A picking robot keeps its gripper level through two tie rods that meet at a crank on the right elbow. Design that crank. The datum is the elbow axis, on a plane 1 mm in front of the upper arm.
- Bearing: double-row, 15 × 35 × 15.9 mm, from the datum plane forward. A 20 mm spacer on the pin follows it.
- Rod pins: two, each 65 mm from the axis, 90° apart.
- Each rod is held by an M8 bolt put in from the front, tightened to 25 N m. The bolts reach 10 to 11.4 mm behind the rods' seats, which lie 12 mm in front of the datum plane.
- The rods' centre planes lie 19.6 and 31 mm in front of it.
- A forearm swings in front of it: its block at 19.4 mm, and a collar, 14 to 28 mm off the axis, at 18.4 mm.
- Each rod pulls or pushes up to 500 N.
- 40 a year, dry hall.

The rods pull well in front of the crank, so bending out of its plane decides. With an 8 mm web the farther rod acts 27 mm from the web's middle. 500 N × 27 mm over a section about 29 mm wide gives roughly 44 MPa. That is easy for 7075-T6, so the web stays thin and only the two eyes carry 16 mm pads, up to the 12 mm seats. The M8 threads run through pad and web, which gives the bolts their full reach.

The hub is 42 mm across, with 3.5 mm of wall round the bearing. It stands 17.4 mm high and clears the forearm's collar by 1 mm. The bearing is pressed in from the back against a 1.5 mm lip. The lip's 23 mm opening passes the 20 mm spacer.

A large arc joins the two arms on the inside, so the section widens toward the hub. The part is milled from plate. The bearing's seat and both eye threads are cut in one set-up, which fixes the 65 mm and the right angle.

The part in FreeCAD (millimetres):

```python
"""Bell crank."""

import math

import FreeCAD as App
import Part
from FreeCAD import Vector

CRANK_L = 65
LEAD_IN = 0.4  # chamfer on seats, pilots and shaft ends
CRANK_T, CRANK_HUB_R, CRANK_EYE_R, CRANK_BAY_R = 8, 21, 14, 55
CRANK_BEARING_D, CRANK_BEARING_W = 35, 15.9  # 3202-2RS, double-row angular contact, as the rods pull in front of it
CRANK_SEAT = CRANK_BEARING_D - 0.01
CRANK_LIP, CRANK_LIP_BORE = 1.5, 23  # in front of the bearing, in a hub that stands proud of the web
EYE_BOSS, CRANK_EYE_L = 16, 12  # pads under the rod ends; each ball lies on a hardened washer or spacer, and its bolt takes 25 N m
EYE_BORE = 8
CRANK_HUB_L = CRANK_LIP + CRANK_BEARING_W


def polar(radius, angle):
    return Vector(radius * math.cos(math.radians(angle)), radius * math.sin(math.radians(angle)), 0)


CRANK_EYES = [(CRANK_L, 0), (0, CRANK_L)]


def round_bar(d, z0, z1, x=0, y=0):
    return Part.makeCylinder(d / 2, z1 - z0, Vector(x, y, z0))


def seat(d, depth):
    """A flat-bottomed or through bore with a lead-in."""
    lead_in = Part.makeCone(d / 2 + LEAD_IN, d / 2, LEAD_IN)
    return lead_in.fuse(round_bar(d, LEAD_IN, depth))


def swapped(p):
    """The point mirrored across the line x = y."""
    return Vector(p.y, p.x, 0)


def bell_crank_outline():
    lean = -math.degrees(math.acos((CRANK_HUB_R - CRANK_EYE_R) / CRANK_L))
    eye, half = Vector(*CRANK_EYES[0], 0), CRANK_L / math.sqrt(2)
    bay = polar(half + math.sqrt((CRANK_BAY_R + CRANK_EYE_R) ** 2 - half**2), 45)
    root, tip = polar(CRANK_HUB_R, lean), eye + polar(CRANK_EYE_R, lean)
    neck = eye + (bay - eye) * (CRANK_EYE_R / (CRANK_BAY_R + CRANK_EYE_R))
    end = eye + Vector(CRANK_EYE_R, 0, 0)
    edges = [
        Part.Arc(swapped(root), polar(CRANK_HUB_R, 225), root),
        Part.LineSegment(root, tip),
        Part.Arc(tip, end, neck),
        Part.Arc(neck, bay - polar(CRANK_BAY_R, 45), swapped(neck)),
        Part.Arc(swapped(neck), swapped(end), swapped(tip)),
        Part.LineSegment(swapped(tip), swapped(root)),
    ]
    return Part.Face(Part.Wire([e.toShape() for e in edges]))


crank = bell_crank_outline().extrude(Vector(0, 0, CRANK_T))
hub = round_bar(2 * CRANK_HUB_R, CRANK_T, CRANK_HUB_L)
pads = [round_bar(EYE_BOSS, CRANK_T, CRANK_EYE_L, x, y) for x, y in CRANK_EYES]
crank = crank.multiFuse([hub] + pads).removeSplitter()

for x, y in CRANK_EYES:
    crank = crank.cut(round_bar(EYE_BORE, -1, CRANK_EYE_L + 1, x, y))
crank = crank.cut(seat(CRANK_SEAT, CRANK_BEARING_W))
crank = crank.cut(round_bar(CRANK_LIP_BORE, -1, CRANK_HUB_L + 1))

result = crank.removeSplitter()
Part.show(result)
```
